Wearers change the grip mode of a prosthetic hand by pressing its back. Under that spot a circuit board carries a small switch and a status light. Needed: the part that the finger presses.

Heights are from the board's top face, positions from the switch's centre.

- Switch: 1.9 mm high, 3 N to operate.
- Light: 7 mm toward the fingertips; it must show through.
- Cover: an oval opening, 19.7 by 13.7 mm inside and slightly narrower outside, long axis toward the fingertips. A rim round it faces down at 3.1 mm; the bezel's top is at 6.0 mm.
- The board round the switch is bare and flat.
- Sweat and rain must not run through the opening to the switch.
- No screws or adhesive; it is trapped when the cover goes on.
- 500 a year.

Pressing, sealing and passing light can all be done by one piece of tinted silicone, made like a keypad. Its skirt, 21.8 by 15.8 mm outside, stands on the bare board round switch and light. The cover's rim lies on the skirt's shoulder at 3.1 mm, which traps the part. A skirt of just that height doesn't surely keep water out: nothing is squeezed, and a moulding error of 0.1 mm can open a gap. So the skirt is moulded 3.4 mm high, with the extra 0.3 mm at its foot, and the cover presses it onto the board all round. That squeezes it by 9%, and an error of 0.1 mm still leaves 0.2 mm of squeeze.

The key above the shoulder is 19.4 by 13.4 mm and tapers a little, so it stays free in the opening. It ends 0.1 mm over the bezel, where a finger finds it but a sleeve hardly catches it.

The key's wall steps inward from the skirt and is joined to it by a web 0.7 mm high. The skirt's inside lies just under the key's outer edge, so the web has no free width and hardly gives: pressed in the middle, the top skin bends and lets the plunger down. A plunger 2.8 mm across hangs from the middle and stops 0.2 mm above the switch, so the button doesn't hold it down. The top skin is 1.6 mm thick. Over the light a slot of 3.4 by 1.2 mm thins it to 0.9, and the light shows there. The mould parts at the skirt's foot.

The part in CadQuery (millimetres):

```python
"""Button. A keypad: its skirt stands on the board, and its plunger over the mode switch. Its silicone is tinted, and lets the status light through where it is thinned.

X runs from the wrist toward the fingertips, Z out of the hand's back. The switch's centre is at X 67.5, Y 0, and the board's top face at Z 16.8."""

import cadquery as cq

BUTTON_AT = 67.5
BUTTON = (9.7, 6.7)
LIGHT_AT, LIGHT_WINDOW = 74.5, (3.4, 1.2, 0.7)  # the button's skin is thinned over the status light: length, width and depth
MODE_SWITCH = 1.9  # height of the 3 N switch under the button
BOARD_Z = 15.8
BOARD_THICK = 1
BACK_HEIGHT = 22.4  # the hand's back over the switch


def oval(grow, z0, z1, taper=0.0):
    """The button's outline, grown all round."""
    return (
        cq.Workplane("XY", origin=(BUTTON_AT, 0, z0))
        .ellipse(BUTTON[0] + grow, BUTTON[1] + grow)
        .workplane(offset=z1 - z0)
        .ellipse(BUTTON[0] + grow - taper, BUTTON[1] + grow - taper)
        .loft(ruled=True)
    )


BOARD_TOP = BOARD_Z + BOARD_THICK
BUTTON_TOP = BACK_HEIGHT + 0.5
BUTTON_FLANGE = BUTTON_TOP - 3
BUTTON_FOOT = BOARD_TOP - 0.3  # the skirt as moulded: the cover squeezes it by these 0.3 onto the board


def button_outside():
    window = (
        cq.Workplane("XY", origin=(LIGHT_AT, 0, BUTTON_TOP))
        .slot2D(*LIGHT_WINDOW[:2], angle=90)
        .extrude(-LIGHT_WINDOW[2], taper=5)
    )
    return (
        oval(1.2, BUTTON_FOOT, BUTTON_FLANGE)
        .union(oval(0, BUTTON_FLANGE, BUTTON_TOP, 0.15))
        .cut(window)
    )


def button_hollow():
    plunger = (
        cq.Workplane("XZ", origin=(BUTTON_AT, 0, 0))
        .polyline([
            (0, BOARD_TOP + MODE_SWITCH + 0.2),
            (1.4, BOARD_TOP + MODE_SWITCH + 0.2),
            (1.6, BUTTON_TOP - 1),
            (0, BUTTON_TOP - 1),
        ])
        .close()
        .revolve(360, (0, 0, 0), (0, 1, 0))
    )
    return (
        oval(0.2, BUTTON_FOOT, BUTTON_FLANGE - 0.7, 0.3)
        .union(oval(-1.4, BUTTON_FLANGE - 0.7, BUTTON_TOP - 1.6, 0.3))
        .cut(plunger)
    )


result = button_outside().cut(button_hollow())
```
